A flat air gripper, 50 long, 80 wide and 26 high, closes spring blades on two branches. It needs a seat. Datum: the middle of the gripper's front face; X points forward along the blades.
- Two M4 screws come down through the gripper at X −30, Y ±28.
- An upright, 60 wide and centred at X −39, stands against the side at Y +42. Its two M4 screws lie 36 apart and enter from that side.
- A spacer post to the next seat stands at X 44. It is 42 long and 26 wide, with M4 threads at X 32 and 56 in its ends.
- The blade holders reach 11.5 below the gripper's middle and must move freely.
- The branches push with up to 40 N along X.
- 160 a year.

The gripper's underside lies 13 below its middle, so a plain flat seat already clears the blade holders by 1.5. I use an 8 mm plate of 6061, 134 × 84.

It runs from X −69, level with the upright's rear edge, to X 65, where it ends flush with the spacer post. The 84 width carries the whole gripper and brings one edge to the upright at Y 42.

That edge takes two M4 threads; 8 thick leaves 2 of metal on each side of them. They lie at X −57 and −21 and so miss the gripper's threads at −30. The post's holes are plain, so the same shelf can be screwed on from below or above. The front corners are cut back 15. The plate is milled, drilled and powder-coated with masked threads.

The part in build123d (millimetres):

```python
"""Prong shelf. X and Y run from the brief's datum; Z 0 is the shelf's underside, 21 below the gripper's middle."""

from build123d import *

RIGHT = (1, 0, 0)
BACK = (0, 1, 0)
UP = (0, 0, 1)
BOTH = (-1, 1)
G8, G4 = 9.73, 13.16  # G1/8 and G1/4
PITCH = {3: 0.5, 4: 0.7, 5: 0.8, 6: 1, 8: 1.25, 16: 2, G8: 0.907, G4: 1.337}
CORE = {3: 2.5, 4: 3.3, 5: 4.2, 6: 5, 8: 6.8, 16: 14, G8: 8.8, G4: 11.8}
CLEAR = {3: 3.4, 4: 4.5, 5: 5.5, 6: 6.6, 8: 9}
TAP_DEPTH = {3: 8, 4: 10, 5: 13, 6: 16, 8: 20}
UPRIGHT_X = 142
UPRIGHT_SCREWS = 36
PRONG_X = 181
PRONG_GRIPPER_HOLES = [(-30, s * 28) for s in BOTH]
SHELF = (-69, 65, 84, 8)
PILLAR_X = 44
PILLAR_SCREWS = 24


def at(origin, z=UP, x=None):
    """A place whose z axis points along z."""
    return Plane(origin, x_dir=x or (BACK if abs(Vector(z).X) > 0.9 else RIGHT), z_dir=z).location


def on_z(spots, z):
    return [(a, b, z) for a, b in spots]


def on_y(spots, y):
    return [(a, y, b) for a, b in spots]


def block(x, y, z, mode=Mode.ADD):
    """A box; each size is (from, to), or a length about zero."""
    spans = [sorted(s) if isinstance(s, tuple) else (-s / 2, s / 2) for s in (x, y, z)]
    with Locations(tuple((a + b) / 2 for a, b in spans)):
        Box(*(b - a for a, b in spans), mode=mode)


def drill(diameter, depth, spots, out=UP):
    """Holes into the face that looks along out."""
    with Locations(*[at(spot, out) for spot in spots]):
        Cylinder(diameter / 2, depth, align=(Align.CENTER, Align.CENTER, Align.MAX), mode=Mode.SUBTRACT)


def tap(size, spots, out=UP, depth=None):
    """Blind tapped holes, drilled three pitches deeper than the thread."""
    depth = depth or TAP_DEPTH[size]
    drill(size, depth, spots, out)
    drill(CORE[size], depth + 3 * PITCH[size], spots, out)


def pair(distance, middle=(0, 0)):
    return [(middle[0] + s * distance / 2, middle[1]) for s in BOTH]


x0, x1, width, thick = SHELF
with BuildPart() as shelf:
    block((x0, x1), width, (0, thick))
    chamfer(shelf.edges().filter_by(Axis.Z).group_by(Axis.X)[-1], 15)
    drill(4, thick, on_z(PRONG_GRIPPER_HOLES, thick))
    drill(CLEAR[4], thick, on_z(pair(PILLAR_SCREWS, (PILLAR_X, 0)), thick))
    tap(4, on_y(pair(UPRIGHT_SCREWS, (UPRIGHT_X - PRONG_X, thick / 2)), width / 2), BACK)

result = shelf.part
```
